Design the hopper of a towed lawn spreader: at least 24 litres to the brim, 36 kg of salt at worst, 20,000 a year. Datum: the ground under the axle's middle; x forward, z up.

- Two 19 mm leg tubes at y = ±133 rise forward at 57° from the axle (x 0, z 130). M6 bolts cross them square to the slope, 287 and 428 mm up from the axle. They carry the hopper and clamp it with about 2 kN each.
- An 8 mm vertical shaft at x = y = 0 needs a bush in a 12 mm hole.
- A flat gate, 3 mm thick, slides under the outlet with its underside at z 306, its stroke turned 28° to the left of forward. Along and across that stroke from the shaft, its three screws are at (-20, 0), with the washer against the boss at z 306, and (54, ±65.5), with the washers at z 311 under the gate's raised side wings, and its open 22 x 20 mm ports at (46, 0) and (35, ±32).
- A bell crank 26 mm long turns on an 8 mm pin along y, centred at x 160, y 99, z 359.

Width limit 600 mm. Wet salt, sun, frost, hosing.

Salt rules out painted sheet, and the outlet, bosses and lugs want to come in one piece, so I injection mould it in polypropylene with 2.4 mm walls and a 2.8 mm floor.

The mouth is about 345 x 480 mm, with a turned-down rim to stiffen it. The walls step in and narrow to a floor at z 322. The front wall follows the legs, and grooves in the bolt seats cradle the tubes.

The upper seats are 8 mm deep between washer and leg. A solid block there would sink and cool slowly, so each is hollow behind, with three ribs carrying the bolt's clamp force into the tube. The lower seats are 4 mm deep with two ribs.

Under the floor are the outlet's spout, two runners and a collar for the bush. Three bosses carry the gate, and two lugs about 3 mm thick at the pin take the bell crank. The bolt holes slant across the mould's pull, so they are drilled afterwards.

The model, in FreeCAD:

```python
"""Hopper."""

from math import cos, radians, sin, tan

import FreeCAD as App
import Part
from FreeCAD import Vector

TYRE_D = 260
AXLE_Z = TYRE_D / 2
TUBE_D = 19
LEG_Y = 133
LEG_ANGLE = 57
BOLT_SEATS = ((287, -13.6), (428, -17.5))  # (s, n)
BOLT_HOLE = 6.6
RIM = (568, -129, 252, 258, 102, 88)
HOPPER = ((488, -107, 222, 216, 78, 59), (488, -99, 211, 202, 72, 48), (367, -82, 143, 171, 46, 22),
          (367, -75, 133, 159, 42, 18), (322, -57, 106, 83, 76, 76))
SIDE_TAPER, LIP_W, LIP_H = 2.8, 18, 17
WALL, FLOOR = 2.4, 2.8
STEP_Z, BOTTOM_Z, FLOOR_Z = HOPPER[0][0], HOPPER[2][0], HOPPER[4][0]
POSTS, POST_Z = ((-60, 153), (123, 154)), 347
CHEEKS = ((2.8, (-4.8, 4.8)), (4, (-5, 0, 5)))  # (root, places) of the ribs behind the lower and the upper bolt seats
HOPPER_BUSH_D = 12
COLLAR_Z = 312
GATE_Z = 306
GATE_TURN = 28
GATE_T = 3
PLAY = 0.3
PORTS, PORT_L, PORT_W = ((35, -32), (46, 0), (35, 32)), 22, 20
GATE_BOSS_D = 10.8
WING_Z = 5
GATE_SCREWS = ((-20, 0, -0.05), (54, -65.5, WING_Z - 0.05), (54, 65.5, WING_Z - 0.05))
CRANK_PIVOT, CRANK_Y = (160, 359), 99
CRANK_L = 26
CRANK_PIN = 8
LUG_T = 3
LUG_EDGE = 12

ALONG = Vector(cos(radians(LEG_ANGLE)), 0, sin(radians(LEG_ANGLE)))
OUT = Vector(ALONG.z, 0, -ALONG.x)


def on_leg(s, n=0, y=0):
    return Vector(0, y, AXLE_Z) + ALONG * s + OUT * n


def leg_x(z, n):
    return (z - AXLE_Z) / tan(radians(LEG_ANGLE)) + n / ALONG.z


def on_gate(shape):
    """The shape, moved from the gate's own frame to its place."""
    return shape.translated(Vector(0, 0, GATE_Z)).rotated(Vector(0, 0, 0), Vector(0, 0, 1), GATE_TURN)


def outline(corners):
    """A wire through corners (x, y), or (x, y, radius)."""
    points = [Vector(c[0], c[1], 0) for c in corners]
    bends = []  # the points where each corner starts, peaks and ends
    for i, corner in enumerate(corners):
        point = points[i]
        if len(corner) == 2:
            bends.append((point, point, point))
            continue
        r = corner[2]
        back = (points[i - 1] - point).normalize()
        ahead = (points[(i + 1) % len(points)] - point).normalize()
        half = back.getAngle(ahead) / 2
        inward = (back + ahead).normalize()
        reach = r / tan(half)
        bends.append((point + back * reach, point + inward * (r / sin(half) - r), point + ahead * reach))
    edges = []
    for i, (start, peak, end) in enumerate(bends):
        edges.append(Part.LineSegment(bends[i - 1][2], start).toShape())
        if len(corners[i]) == 3:
            edges.append(Part.Arc(start, peak, end).toShape())
    return Part.Wire(edges)


def both_sides(corners):
    return [*corners, *[(x, -y, *r) for x, y, *r in reversed(corners)]]


def between(lower, z0, upper, z1):
    return Part.makeLoft([lower.translated(Vector(0, 0, z0)), upper.translated(Vector(0, 0, z1))], True, True)


def post(d, z0, z1, draft=1):
    height = abs(z1 - z0)
    return Part.makeCone(d / 2, d / 2 - height * tan(radians(draft)), height,
                         Vector(0, 0, z0), Vector(0, 0, z1 - z0))


def prism(points, along):
    return Part.Face(Part.makePolygon([*points, points[0]])).extrude(along)


def rib(corners, thick, root, draft=0.6):
    """A rib with the side view (x, z), thinning away from the height root."""
    heights = [c[1] for c in corners]
    low, high = min(heights) - 1, max(heights) + 1
    a, b = (thick / 2 - abs(z - root) * tan(radians(draft)) for z in (low, high))
    wedge = prism([Vector(-300, y, z) for y, z in ((-a, low), (a, low), (b, high), (-b, high))], Vector(600, 0, 0))
    return prism([Vector(x, -thick, z) for x, z in corners], Vector(0, 2 * thick, 0)).common(wedge)


def drill(body, holes):
    """Cuts holes (mouth, direction, diameter, depth) in the body."""
    for at, way, d, depth in holes:
        body = body.cut(Part.makeCylinder(d / 2, depth, at, way))
    return body


def cross_hole(at, way, d, through):
    return Vector(*at) - Vector(*way) * (through / 2), Vector(*way), d, through


HOPPER_HOLES = [(on_leg(s, n - 1, y), OUT, BOLT_HOLE, 14) for s, n in BOLT_SEATS for y in (-LEG_Y, LEG_Y)]
HOPPER_HOLES += [(Vector(0, 0, COLLAR_Z - 8), Vector(0, 0, 1), HOPPER_BUSH_D, 23),
                 cross_hole((CRANK_PIVOT[0], CRANK_Y, CRANK_PIVOT[1]), (0, 1, 0), CRANK_PIN + 0.2, CRANK_L + 2 * LUG_T + 2)]


def hopper_plan(row, inset=0.0, lift=0.0):
    z, rear, front, half, *radii = row
    ends = zip((rear + inset, front - inset), radii)
    corners = [(x, x * tan(radians(SIDE_TAPER)) - half + inset, r - inset) for x, r in ends]
    return outline(both_sides(corners)).translated(Vector(0, 0, z + lift))


def hopper_body(depth):
    """All that lies inside the hopper's skin, from its outside (depth 0) to its inside (depth 1)."""
    mouth = hopper_plan(RIM, LIP_W - WALL * (1 - depth), LIP_H / 2)
    plans = [mouth, *[hopper_plan(row, WALL * depth, FLOOR * depth) for row in HOPPER]]
    top, *others = [Part.makeLoft([upper, lower], True, True) for upper, lower in zip(plans[::2], plans[1::2])]
    body = top
    for part in others:
        body = body.fuse(part)
    for rim in plans[1:5:2]:
        edges = []
        for e in body.Edges:
            middle = e.valueAt((e.FirstParameter + e.LastParameter) / 2)
            if rim.distToShape(Part.Vertex(middle))[0] < 0.01:
                edges.append(e)
        body = body.makeFillet(4 - 2.5 * depth, edges)
    return body


def outlet_plan(grow):
    (x, y), middle = PORTS[2], PORTS[1][0]
    wide, knee, long = y + PORT_W / 2 + 1 + grow, PORT_W / 2 + 1, PORT_L / 2 + grow
    return outline(both_sides([(middle - long, -knee), (x - long, x - middle - knee), (x - long, -wide),
                               (x + long, -wide), (x + long, x - middle - knee), (middle + long, -knee)]))


drilled = True

under, seal = FLOOR_Z - GATE_Z + 1, GATE_T + 0.25
hopper = hopper_body(0)
for x, y in POSTS:  # corner posts with their gussets
    for way in (-1, 1):
        place = Vector(x, way * y, 0)
        hopper = hopper.fuse(post(9.5, BOTTOM_Z + 1, POST_Z).translated(place))
        gusset = rib([(3, POST_Z + 2), (10, POST_Z + 2), (20, BOTTOM_Z - 5), (20, BOTTOM_Z + 1), (3, BOTTOM_Z + 1)], 2.2, BOTTOM_Z)
        for turn in (-way * 90, 180 * (x > 0)):
            hopper = hopper.fuse(gusset.rotated(Vector(0, 0, 0), Vector(0, 0, 1), turn).translated(place))
        hopper = hopper.cut(post(4.8, POST_Z, BOTTOM_Z + 0.3).translated(place))
(x, z), apart = CRANK_PIVOT, (CRANK_L + LUG_T) / 2 + PLAY
lug = rib([(x - 75, z - LUG_EDGE), (x + LUG_EDGE, z - LUG_EDGE), (x + LUG_EDGE + 1, z + 64), (x - 75, z + 64)], LUG_T + 1.1, z + 64, 0.5)
lower_front = max(lug.Edges, key=lambda e: e.CenterOfMass.x - e.CenterOfMass.z)
lug = lug.makeFillet(9, [lower_front])
for y in (-apart, apart):  # lugs for the bell crank
    hopper = hopper.fuse(lug.translated(Vector(0, CRANK_Y + y, 0)))
for x, y, z in GATE_SCREWS:  # bosses that guide the gate
    place = Vector(x, y, 0)
    hopper = hopper.fuse(on_gate(post(GATE_BOSS_D, under + 8, z, 0.6).translated(place)))
    hopper = hopper.cut(on_gate(post(3.4, z, under, 0.5).translated(place)))
hopper = hopper.cut(hopper_body(1))

# bolt seats between gussets
mouth = (RIM[0] + LIP_H / 2, 0, RIM[2] - LIP_W + WALL)
for (s, n), (cheek, places), above, (z, _, wall, *_), below in zip(BOLT_SEATS, CHEEKS, (HOPPER[1], mouth), (HOPPER[2], HOPPER[0]), (HOPPER[3], HOPPER[1])):
    top, foot, seat, knee = z + 30, z + FLOOR - 1, on_leg(s + 8, n), on_leg(s + 6, -7)
    ledge, lean = below[2] - 2, (above[2] - wall) / (above[0] - z)
    high, back = z + (knee.x + 2 - wall) / lean, n + 3.5
    block = rib([(leg_x(foot, n), foot), (wall - 0.5, foot), (wall + lean * (seat.z - z) - 1, seat.z), (seat.x, seat.z)], 23, z, 0)
    gusset = rib([(ledge, foot), (wall - 0.5, foot), (wall + lean * (top - z) - 1.5, top)], 2.2, z)
    brace = rib([(leg_x(z + 0.5, n + 2), z + 0.5), (leg_x(z + 0.5, -7), z + 0.5), (knee.x, knee.z), (knee.x + 1.5, high), (seat.x + 2, seat.z)], cheek, high, 0.5)
    for y in (-LEG_Y, LEG_Y):
        hopper = hopper.fuse(block.translated(Vector(0, y, 0)))
        if z == STEP_Z:  # hollow behind
            hollow = rib([(leg_x(z, back), z), (wall + 9, z), (wall + 9, seat.z), (leg_x(seat.z, back), seat.z)], 21, z)
            hopper = hopper.cut(hollow.translated(Vector(0, y, 0)))
        for place in (-11.5, 11.5):
            hopper = hopper.fuse(gusset.translated(Vector(0, y + place, 0)))
        for place in places:  # cheeks that lead the bolt's clamping force into the leg
            hopper = hopper.fuse(brace.translated(Vector(0, y + place, 0)))
hopper = drill(hopper, [(on_leg(200, 0, y), ALONG, TUBE_D, 300) for y in (-LEG_Y, LEG_Y)])

# under the floor: outlet, runners and the collar of the shaft's bush
hopper = hopper.fuse(on_gate(between(outlet_plan(WALL), seal, outlet_plan(WALL + 0.3), under)))
hopper = hopper.cut(on_gate(between(outlet_plan(0.2), seal, outlet_plan(-0.1), under + FLOOR)))
runner = rib([(-50, under), (-50, under - 5), (-24, under - 5), (-16, seal), (30, seal), (30, under)], 2.2, under)
for y in (-14, 14):
    hopper = hopper.fuse(on_gate(runner.translated(Vector(0, y, 0))))
hopper = hopper.fuse(post(HOPPER_BUSH_D + 5, FLOOR_Z + 1, COLLAR_Z))
if drilled:
    hopper = drill(hopper, HOPPER_HOLES)
hopper = hopper.removeSplitter()

# turned-down rim
lip = outline([(0, 0), (WALL, 0), (WALL + 0.5, LIP_H - FLOOR, 5), (LIP_W - FLOOR, LIP_H - FLOOR, 5), (LIP_W - WALL, LIP_H / 2),
               (LIP_W, LIP_H / 2), (LIP_W - 0.5, LIP_H, 7.5), (0.5, LIP_H, 7.5)])
lip = lip.rotated(Vector(0, 0, 0), Vector(1, 0, 0), 90).translated(Vector(RIM[1], 0, RIM[0]))
hopper = hopper.fuse(hopper_plan(RIM).makePipeShell([lip], True, False))

result = hopper
Part.show(result)
```
